- Holds ten electrical contacts and their cable beside the tool half of a robot tool changer.
- Datum: mating face z = 0, changer axis x = y = 0.
- Mounts against a flat at y = 25.5 with two pockets, 6 mm wide and 4.2 deep, at x ±6.25. Their upper walls are at z −7, with 1.6 mm corners, and they are open below; M2×10 screws go up at y 23.5.
- Contact block: 25.8 × 7.2 × 3 mm, corners 1.1 mm, front at z −0.4, centred on y 34.2; two M1.6×6 screws at x ±10.1. Solder tails stand 2 mm out behind, within 12 × 4 mm, and an iron must reach them.
- A 25.6 × 10 × 1.2 mm lid with 2.5 mm corners closes the back, with two M1.6×4 screws at x ±10.1.
- The cable gland points toward +y: M10×1, 5 mm of thread.
- An opposite housing comes to 0.75 mm from the mating face; the two must not touch.
- Room: y up to 50, z down to −16. 800 a year.

The housing needs small, accurate pockets from several sides and a strong thread for the gland. It is milled from 6061-T6 flat bar and anodised; 800 a year would hardly pay for a casting tool.

The box is 28 × 20 × 13 mm. Its front lies 0.75 mm behind the mating face, so the two housings stay 1.5 mm apart. The front window is 26 × 7.4 mm, which gives the contact block 0.1 mm of play each side and leaves 1 mm walls.

A 16.6 × 10.4 mm opening from the back gives the soldering iron room around the tails. It is narrower than the block, which rests on a shoulder at each end, where its screws also go. The lid sits in a 1.2 mm recess. Beyond the opening, 6.1 mm of wall takes the gland's 5 mm thread, with 1.5 mm of metal above and below it. Two lugs, 5.8 × 3.5 × 4 mm, carry the M2 screws.

CAD program (build123d, mm):

```python
"""Tool housing."""

from math import cos, radians, sin, tan
from build123d import *

FLATS = 51
EDGE = 0.3  # edge break and lead-in
TAP_DRILL = {1.6: 1.25, 2: 1.6, 2.5: 2.05, 3: 2.5, 4: 3.3, 5: 4.2, 10: 9}
POINT = 140  # drill points
MODULE_W, MODULE_L, MODULE_Z, MODULE_EDGE = 28, 20, -0.75, 0.2
TOOL_MODULE_T = 13
MODULE_END = FLATS / 2 + MODULE_L
LUG_X = 6.25
LUG_Y = 23.5
LUG_W = 6
LUG_T = 3.5
LUG_L = 4
LUG_R = 1.6
LEDGE_Z = -7
LUG_HOLE = 2.2
LUG_PLAY = 0.2
INSERT_W = 26
INSERT_L = 7.4
INSERT_Y = 34.2
INSERT_T = 1.5  # two inserts, back to back, shut in the contacts' collars
BLOCK_T = 2 * INSERT_T
INSERT_R = 1.1  # the window's corners are milled
TOOL_INSERT_Z = -0.4
INSERT_SCREW_X = 10.1
INSERT_SCREW_M = 1.6
INSERT_THREAD = 3.8
INSERT_DRILL = 4.7
CAVITY_W, CAVITY_L, CAVITY_R, CAVITY_PAST = 16.6, 10.4, 2.5, 0.5  # open at the back, where the iron reaches the tails
LID_T = 1.2
GLAND_M = 10


def polar(d, angle):
    return d / 2 * cos(radians(angle)), d / 2 * sin(radians(angle))


LUGS = [(-LUG_X, LUG_Y), (LUG_X, LUG_Y)]
INSERT_SCREWS = [(-INSERT_SCREW_X, 0), (INSERT_SCREW_X, 0)]


def level(z, points):
    """Places on a face that looks toward +z."""
    return [Location((x, y, z)) for x, y in points]


def underside(z, points):
    """Places on a face that looks toward -z."""
    return [Location((x, y, z), (180, 0, 0)) for x, y in points]


def radial(angle, r, z):
    """A plane that looks outward at this angle."""
    return Plane((*polar(2 * r, angle), z), x_dir=(0, 0, 1), z_dir=(*polar(2, angle), 0))


def half_section(points, *rounds):
    """The sketch of a turned piece, from (radius, z) corners; rounds are (corner, radius)."""
    with BuildSketch(Plane.XZ) as section:
        with BuildLine():
            Polyline(*points, close=True)
        make_face()
        for corner, radius in rounds:
            fillet(section.vertices().sort_by_distance((*corner, 0))[0], radius)
    return section.sketch


def blind_hole(d, depth, wider=None, wider_depth=0):
    """What a drill, and a tap or reamer after it, take out below z = 0."""
    mouth = [(wider / 2 + EDGE, 0), (wider / 2, -EDGE), (wider / 2, -wider_depth), (d / 2, -wider_depth)] if wider else [(d / 2, 0)]
    with BuildPart() as hole:
        revolve(half_section([(0, 0), *mouth, (d / 2, -depth), (0, -depth - d / 2 / tan(radians(POINT / 2)))]), Axis.Z)
    return hole.part


def tapped_hole(m, thread_depth, depth):
    return blind_hole(TAP_DRILL[m], depth, m, thread_depth)


thickness = TOOL_MODULE_T
insert_z = TOOL_INSERT_Z

seat, back = insert_z - BLOCK_T, MODULE_Z - thickness
thread = tapped_hole(INSERT_SCREW_M, INSERT_THREAD, INSERT_DRILL)
with BuildPart() as box:
    with BuildSketch(Plane.XY.offset(MODULE_Z)):
        with Locations((0, MODULE_END - MODULE_L / 2)):
            Rectangle(MODULE_W, MODULE_L)
    extrude(amount=-thickness)
    chamfer(box.edges().group_by(Axis.Z)[-1], MODULE_EDGE)
    with BuildSketch(Plane.XZ.offset(-FLATS / 2)):
        with Locations(*[(x, LEDGE_Z - LUG_T / 2) for x, _ in LUGS]):
            RectangleRounded(LUG_W - LUG_PLAY, LUG_T, LUG_R)
    extrude(amount=LUG_L)
    chamfer(box.edges().group_by(Axis.Y)[0], EDGE)
    with Locations(*LUGS):
        Hole(LUG_HOLE / 2, thickness)
    with BuildSketch(Plane.XY.offset(seat)):
        with Locations((0, INSERT_Y)):
            RectangleRounded(INSERT_W, INSERT_L, INSERT_R)
    extrude(amount=-seat, mode=Mode.SUBTRACT)
    chamfer(box.faces().sort_by(Axis.Z)[-1].inner_wires()[0].edges(), EDGE)
    for width, depth in ((INSERT_W, LID_T), (CAVITY_W, seat + CAVITY_PAST - back)):
        with BuildSketch(Plane.XY.offset(back)):
            with Locations((0, INSERT_Y)):
                RectangleRounded(width, CAVITY_L, CAVITY_R)
        extrude(amount=depth, mode=Mode.SUBTRACT)
    screws = [(x, INSERT_Y) for x, _ in INSERT_SCREWS]
    with Locations(*level(seat, screws), *underside(back + LID_T, screws)):
        add(thread, mode=Mode.SUBTRACT)
    with Locations(radial(90, MODULE_END, MODULE_Z - thickness / 2)):
        CounterSinkHole(GLAND_M / 2, GLAND_M / 2 + EDGE, MODULE_END - INSERT_Y, 90)

result = box.part
```
